Between the two drawers of a doll wardrobe stands an upright partition that guides both and ties the board above to the one below. Those boards are 72 mm apart. Each has two countersunk 3.2 mm holes on the partition's centre line, 41 and 127 mm behind the front, and is 9 mm thick. The drawers stand 10.5 mm apart and need at least 0.5 mm of clearance each; their sides rub along the partition. Nothing may reach deeper than 171.7 mm, where the groove for the back begins. Children's hands reach its front edge. Make 10,000 a year.

A 9 mm plywood partition leaves 0.75 mm beside each drawer and is thick enough for screws in its edges: a 2 mm pilot has 3.5 mm of wood on both sides.

It is 171.7 deep and 72 high, crosscut from strip whose front and rear edges are already rounded to 1 mm. The upper and lower edges stay square, as they butt against the boards.

Two pilots enter each of those edges, 22 mm deep, for 3 x 30 screws through the 9 mm boards. Screws from above and below share the same two lines, which keeps the jig simple; 28 mm of solid wood remains between the pilots' ends. Varnish gives the drawers a smooth face to run along.

The model, in CadQuery:

```python
"""Divider, drawn lying flat: x runs back from the front edge, y up from half height, z through the thickness."""

import cadquery as cq

BOARD = 9
DRAWER_ROOM_H = 72
EASE = 1  # radius on the edges that a hand meets
SHEET = 3
GROOVE_W = 3.6
BACK_Y = 172
BACK_GROOVE_Y = BACK_Y + SHEET / 2
FLOOR_D = BACK_GROOVE_Y - GROOVE_W / 2
JOINT_SCREW_L = 30
PILOT_D = 2
PILOT_DEEP = JOINT_SCREW_L - BOARD + 1
DIVIDER_SCREW_YS = (41, 127)
MID = BOARD / 2


def edge_holes(end):
    return (
        cq.Workplane("XZ", origin=(0, end * DRAWER_ROOM_H / 2, MID))
        .pushPoints([(y, 0) for y in DIVIDER_SCREW_YS])
        .circle(PILOT_D / 2)
        .extrude(end * PILOT_DEEP)
    )


divider = (
    cq.Workplane("XY")
    .box(FLOOR_D, DRAWER_ROOM_H, BOARD, centered=(False, True, False))
    .edges("|Y")
    .fillet(EASE)
    .cut(edge_holes(-1))
    .cut(edge_holes(1))
)

result = divider
```
